This part closes the top of a bolt-down fuse over a copper link that melts in a fault. Heights z are from the middle of the copper strip, x runs along it; all in mm.

The strip is 10 wide with its top face at z 0.315. The link fills x ±5, y ±3.5 and joins the tabs at y = 0, where they are hottest. A tin bead on it reaches z 1.5. Plastic stays 0.5 clear of both.

Below sits the housing's base, 16 x 12 in outline. Its two long side walls end at z 1.25, with 10.12 to 10.15 between them. Four plastic posts, 1.8 across by 1.1 along, rise from it through the strip at x ±6.55, y ±3.3, up to z 3.15. They must hold this part down against 33 N each.

The fuse may be mounted upside down in a well 18 x 13.5, 4.3 deep from the strip's face. The rating has to be readable on top. V-0 material, up to 125 °C around it, 2,000,000 a year.

The posts stand about 1 mm above a ledge at z 2.15, so they can be staked over this part. Each hole is 1.9 x 1.2 and opens into a countersink 2.6 x 2.1 and 0.6 deep. The head forms inside it, and the punch can stop on the ledge.

A land 10 wide drops between the base's walls onto the strip, while shoulders at z 1.25 rest on those walls. The overlap leaves sparks no straight way out through the long sides.

A hump between the ledges makes the chamber. It tops out at z 4.15, which is 3.84 from the strip's face, so it fits the well. The roof clears the link by 2.4 and the bead by 1.2; the side walls clear the link by 0.7. Bays R2 x 0.5 lift the land off the link's hot roots.

It is injection moulded in PA6-GF30 V0, with 1° draft and core pins for the holes. The rating panel is sunk into one slope along the mould's pull, so it needs no slide.

CAD program (FreeCAD, mm):

```python
"""Cover."""

import math

import FreeCAD as App
import Part
from FreeCAD import Vector

STRIP_W = 10
STRIP_T = 0.63
LINK_L = 10
BODY_L, BODY_W, BODY_H = 16, 12, 8.3
HUMP_L, HUMP_H, HUMP_ANGLE, HUMP_R = 11, 2, 45, 0.3
PANEL_W, PANEL_RIM, PANEL_DEPTH = 10.9, 0.25, 0.25  # name panels
PARTING_Z = 1.25  # mould parting line of each half; the cover's is also the seam
PARTING_STEP = 0.05  # lands and side walls stand back from that line
DRAFT = 1
WALL, LIP, CHAMBER_R = 1.4, 0.8, 0.5
BAY_R, BAY_DEPTH, BAY_DRAFT = 2, 0.5, 10  # bays keep the lands off the link's hot roots
MARK_D, MARK_DEPTH, MARK_Z = 0.9, 0.05, 3.2  # gate marks
POST_X, POST_Y = 6.55, 3.3  # inboard of the heads, for a full wall at the cover's ends
POST_L = 1.8
POST_W = 1.1
COVER_PLAY = 0.1
RECESS_L, RECESS_W = 2.6, 2.1
RECESS_DEPTH = 0.6
HEAD_X = 6.7
TOP_Z = BODY_H / 2
LEDGE_Z = TOP_Z - HUMP_H
LAND_Z = STRIP_T / 2
SEAT_Z = LEDGE_Z - RECESS_DEPTH
MARK_Y = BODY_W / 2 - (MARK_Z - PARTING_Z) * math.tan(math.radians(DRAFT))
SLOPE = math.tan(math.radians(HUMP_ANGLE))
STEP_L = BODY_L - 2 * PARTING_STEP
POST_PLACES = [App.Placement(Vector(x, y, 0), App.Rotation(Vector(0, 0, 1), turn))
               for x, turn in ((POST_X, 0), (-POST_X, 180)) for y in (POST_Y, -POST_Y)]


def drafted_block(length, width, z, height):
    """A block that starts at z and narrows by the draft; a negative height goes down."""
    x, y, h = length / 2, width / 2, abs(height)
    inset = h * math.tan(math.radians(DRAFT))
    block = Part.makeWedge(-x, 0, -y, inset - y, inset - x, x, h, y, y - inset, x - inset)
    block.rotate(Vector(0, 0, 0), Vector(1, 0, 0), 90 if height > 0 else -90)
    block.translate(Vector(0, 0, z))
    return block


def side_prism(points, reach):
    """A profile of (x, z) points, extruded along y to reach on both sides."""
    corners = [Vector(x, -reach, z) for x, z in points]
    return Part.Face(Part.makePolygon(corners + corners[:1])).extrude(Vector(0, 2 * reach, 0))


def slot(length, width):
    """The outline of a slot along y, centred on the origin."""
    r, y = width / 2, (length - width) / 2
    return Part.Wire([
        Part.LineSegment(Vector(r, -y, 0), Vector(r, y, 0)).toShape(),
        Part.Arc(Vector(r, y, 0), Vector(0, y + r, 0), Vector(-r, y, 0)).toShape(),
        Part.LineSegment(Vector(-r, y, 0), Vector(-r, -y, 0)).toShape(),
        Part.Arc(Vector(-r, -y, 0), Vector(0, -y - r, 0), Vector(r, -y, 0)).toShape(),
    ])


def post_section(play=0):
    """The oblong of a post as moulded, or with play that of its hole."""
    return slot(POST_L + play, POST_W + play)


def housing_half(land_w, chamber_w):
    """What base and cover share, hump up: ledges, hump, name panel, gate mark, land, chamber and bays."""
    chamber = drafted_block(LINK_L, chamber_w, LAND_Z, TOP_Z - WALL - LAND_Z)
    foot = HUMP_L + 2 * LEDGE_Z / SLOPE - 2 * WALL / math.sin(math.radians(HUMP_ANGLE))
    crest = foot - 2 * TOP_Z / SLOPE
    chamber = chamber.common(side_prism(
        [(-foot / 2, 0), (foot / 2, 0), (crest / 2, TOP_Z), (-crest / 2, TOP_Z)], BODY_W))
    chamber = chamber.makeFillet(CHAMBER_R, [e for e in chamber.Edges if e.CenterOfMass.z > LAND_Z + 0.001])
    bay_top_r = BAY_R - BAY_DEPTH * math.tan(math.radians(BAY_DRAFT))
    bays = [Part.makeCone(BAY_R, bay_top_r, BAY_DEPTH, Vector(x, 0, LAND_Z))
            for x in (-LINK_L / 2, LINK_L / 2)]
    chamber = chamber.multiFuse(bays).removeSplitter()

    half = drafted_block(BODY_L, BODY_W, PARTING_Z, TOP_Z - PARTING_Z)
    hump_top = HUMP_L - 2 * HUMP_H / SLOPE
    side = side_prism([(-BODY_L, 0), (BODY_L, 0), (BODY_L, LEDGE_Z), (HUMP_L / 2, LEDGE_Z),
                       (hump_top / 2, TOP_Z), (-hump_top / 2, TOP_Z),
                       (-HUMP_L / 2, LEDGE_Z), (-BODY_L, LEDGE_Z)], BODY_W)
    side = side.makeFillet(HUMP_R, [e for e in side.Edges
                                    if e.CenterOfMass.z > TOP_Z - 0.001 and e.Length > BODY_W])
    half = half.common(side)

    run = HUMP_H / SLOPE - PANEL_RIM
    panel = side_prism([(0, 0), (PANEL_DEPTH / SLOPE, 0), (run, run * SLOPE - PANEL_DEPTH),
                        (run, HUMP_H), (0, HUMP_H)], PANEL_W / 2)
    panel.translate(Vector(-HUMP_L / 2, 0, LEDGE_Z))
    half = half.cut(panel)
    mark = Part.makeCylinder(MARK_D / 2, 2 * MARK_DEPTH,
                             Vector(0, MARK_Y - MARK_DEPTH, MARK_Z), Vector(0, 1, 0))
    half = half.cut(mark)

    half = half.fuse(drafted_block(STEP_L, land_w, PARTING_Z, LAND_Z - PARTING_Z))
    return half.cut(chamber).removeSplitter()


def post_seat():
    """A countersunk post hole of the cover; +x points to the nearer end."""
    hole = post_section(COVER_PLAY)
    hole.translate(Vector(0, 0, SEAT_Z))
    recess = slot(RECESS_L, RECESS_W)
    recess.translate(Vector(HEAD_X - POST_X, 0, LEDGE_Z))
    seat = Part.makeLoft([hole, recess], True, True)
    return seat.fuse(Part.Face(hole).extrude(Vector(0, 0, LAND_Z - SEAT_Z)))


half, seat = housing_half(STRIP_W, STRIP_W - 2 * LIP), post_seat()
cover = half
for place in POST_PLACES:
    cover = cover.cut(seat.transformed(place.toMatrix()))

result = cover.removeSplitter()
Part.show(result)
```
